Design the graduated barrel of a reusable 100 ml hand syringe; we need 6,000 a year. Take z = 0 at its rear face, on the axis.

- **Plunger:** ground glass, 33.994 mm diameter, entering from the rear with 0.006 mm of play. Its flat face has a 1.5 mm rounded edge and ends the stroke on your front wall. Its reading line is 2.5 mm behind the face. At 100 ml at least 50 mm of it must stay guided.
- **Metal fitting:** its 8.3 mm socket covers z = 174 to 180, with the floor at 180 and a groove 1.5 mm wide at 177.5. A 6.8 mm gasket recess opens in that floor. The passage is 2 mm.

It sees 1.4 bar, with 127 N taken by two fingers at the rear, and 0.12 N m and 35 N pull at the fitting. It must read to 2 ml, stay within 60 mm across, lie still on a 10° slope, and stand water, ethanol and 134 °C steam.

The plunger sets a 34 mm bore, so 100 ml takes 110.1 mm. A depth of 168.5 mm leaves 55 mm of guide after the rounded edges.

Borosilicate glass 3.3 is clear and stands the steam. Tube is shrunk on a mandrel, formed on a glass lathe, annealed, then ground on the stub and lapped in the bore. A relief of 0.2 mm a side at the blind end lets the lap run out.

At 39 mm outside, the front wall sees more than the side wall, about 0.75 × 0.14 × (17.2/2.3)² = 5.9 MPa, so its corners are rounded.

The 8 mm stub leaves 0.15 mm a side for cement, and its waist faces the socket's groove to key it. Its end lands outside the gasket recess.

The 53 mm flange takes the fingers, and flats 47 mm apart stop it rolling. Lines every 4 ml are 4.4 mm apart, in rolled beds 0.1 mm deep. The zero line is 2.5 mm short of the bore's end, to match the plunger.

The part in build123d (millimetres):

```python
"""Barrel."""

from math import cos, pi, radians
from build123d import *

BARREL_D = 39
BORE_D = 34
BORE_DEPTH = 168.5
BORE_CORNER = 1.5
RELIEF = 0.2  # a side, at the blind end, where the lap runs out
RELIEF_L = 5
RELIEF_RAMP = 2
MOUTH_R = 1.5
FLANGE_D = 53
FLANGE_FLATS = 47  # across two flats that keep it from rolling
FLANGE_CORNER = 6  # at the ends of the flats
FLANGE_T = 4
FLANGE_EDGE = 1.8
FLANGE_ROOT = 2
FRONT_RIM = 170.5
FRONT_CROWN = 172
FRONT_CORNER = 4
STUB_D = 8
STUB_ROOT = 2
STUB_BEVEL = 0.3
STUB_END = 180
WAIST_AT = 177.5  # a round waist in the stub, which the cement fills
WAIST_R = 2.5
WAIST_DEPTH = 0.3
PASSAGE_D = 2
PASSAGE_FLARE = 1.5
CAPACITY_ML = 100
TICK_ML = 4
LONG_TICK_ML = 20
MM_PER_ML = 1000 / (pi / 4 * BORE_D**2)
LINE_R = 0.8  # each line's fired colour fills a shallow, round, fire-finished bed
LINE_DEPTH = 0.1  # at its middle; it runs out to both ends
SHORT_SWEEP = 48
LONG_SWEEP = 78
INDEX_BACK = 2.5  # the reading line, behind the face
ZERO_LINE = BORE_DEPTH - INDEX_BACK


def half_section(rows):
    """A closed outline about Z through rows (r, z), or (r, z, radius) at a rounded corner."""
    with BuildSketch() as section:
        Polygon(*[row[:2] for row in rows], align=None)
        for r, z, radius in (row for row in rows if len(row) == 3):
            fillet(section.vertices().sort_by_distance((r, z, 0))[0], radius)
    return Plane.XZ * section.sketch.face()


def ticks(arc):
    """Heights of the graduation's lines that have this sweep."""
    marks = range(0, CAPACITY_ML + 1, TICK_ML)
    return [ZERO_LINE - ml * MM_PER_ML for ml in marks if arc == (SHORT_SWEEP if ml % LONG_TICK_ML else LONG_SWEEP)]


def barrel_outside(stock=0):
    """From the flange's root to the stub's end, with grinding stock on the stub."""
    stub, end = STUB_D / 2 + stock, STUB_END + stock
    return [(BARREL_D / 2, FLANGE_T, FLANGE_ROOT), (BARREL_D / 2, FRONT_RIM, FRONT_CORNER), (stub, FRONT_CROWN, STUB_ROOT),
            (stub, end - STUB_BEVEL), (stub - STUB_BEVEL, end)]


def barrel_inside(stock=0):
    """From the stub's end to the mouth, with lapping stock in the bore."""
    bore, relief, bore_end = BORE_D / 2 - stock, BORE_D / 2 + RELIEF, BORE_DEPTH - RELIEF_L
    return [(PASSAGE_D / 2, STUB_END + 1), (PASSAGE_D / 2, BORE_DEPTH, PASSAGE_FLARE), (relief, BORE_DEPTH, BORE_CORNER),
            (relief, bore_end + RELIEF_RAMP, RELIEF_L), (bore, bore_end, RELIEF_L), (bore, 0, MOUTH_R), (BARREL_D / 2, 0)]


root = FLANGE_FLATS / 2 - FLANGE_EDGE
with BuildPart() as barrel:
    with BuildSketch() as flange:
        Circle(FLANGE_D / 2)
        Rectangle(2 * FLANGE_D, FLANGE_FLATS, mode=Mode.INTERSECT)
        fillet(flange.vertices().filter_by(lambda corner: abs(corner.Y) > root), FLANGE_CORNER)
    extrude(amount=FLANGE_T)
    fillet(barrel.edges().filter_by(Axis.Z, reverse=True), FLANGE_EDGE)
    revolve(half_section([(0, 0), (root, 0), (root, FLANGE_T), *barrel_outside(), (0, STUB_END)]), Axis.Z)
    revolve(half_section([(0, STUB_END + 1), *barrel_inside(), (0, -1)]), Axis.Z, mode=Mode.SUBTRACT)
    with Locations((0, 0, WAIST_AT)):
        Torus(STUB_D / 2 - WAIST_DEPTH + WAIST_R, WAIST_R, mode=Mode.SUBTRACT)
    for arc in (SHORT_SWEEP, LONG_SWEEP):
        behind = LINE_DEPTH / (1 - cos(radians(arc / 2)))  # a ring this far off centre dips in over the line's sweep only
        with Locations([(0, behind, z) for z in ticks(arc)]):
            Torus(BARREL_D / 2 + behind - LINE_DEPTH + LINE_R, LINE_R, mode=Mode.SUBTRACT)

result = barrel.part
```
